Air at 5 to 6 bar lifts the needle of a hot glue valve by 1.5 mm, and this part turns the pressure into force. It works in a stainless cylinder of 14 mm bore and 13 mm length, with air entering at the floor; counted up from there, the 3 mm needle's knurled end reaches 10 mm, an M6 stop screw ends at 17.5 mm, and the upper seat of the closing spring is at 19 mm. The spring is 11 mm outside and 8.6 mm inside, 12 mm long with the valve shut, and pushes with 29 N shut and 36 N open; the seal is an O-ring 11.2 x 1.5, and 120 are made a year.

A 14 mm bore less the 3 mm needle gives 147 mm², so 5 bar lifts with 73 N against 36 N of spring. That leaves 37 N for friction and a quick start.

I turn the piston from brass C360, which doesn't gall in a stainless cylinder. The land is 13.9 mm in diameter and 6 mm long, starting 1 mm above the floor so that air gets under it. Its groove, 2 mm wide and 11.4 mm in diameter, squeezes the O-ring by 0.2 mm.

The needle presses 9 mm deep into a blind 2.95 mm bore and bottoms there, which fixes its length. Land, groove and bore are cut in one chucking, so they share an axis.

Above the land a 7 mm spigot centres the spring and ends at 16 mm: it meets the stop screw after exactly 1.5 mm.

The part in OpenSCAD (millimetres):

```openscad
// Valve piston, upright as in the valve; the cylinder's floor is at z = 18.

$fn = 96;

PISTON_TOP = 34;
PISTON_SEAL = 22;
PISTON_CROWN = 25;

// [diameter, z], from the bottom up
PISTON_OUTSIDE = [
    [13.3, 19], [13.9, 19.3],
    [13.9, PISTON_SEAL - 1], [11.4, PISTON_SEAL - 1],
    [11.4, PISTON_SEAL + 1], [13.9, PISTON_SEAL + 1],
    [13.9, PISTON_CROWN], [7, PISTON_CROWN], [7, PISTON_TOP]
];
PISTON_BORE = [[3.6, 19], [2.95, 19.3], [2.95, 28], [0, 28], [0, PISTON_TOP]];

module turned(outside, bore) {
    points = concat(outside, [for (i = [len(bore) - 1 : -1 : 0]) bore[i]]);
    rotate_extrude()
        polygon([for (p = points) [p[0] / 2, p[1]]]);
}

turned(PISTON_OUTSIDE, PISTON_BORE);
```
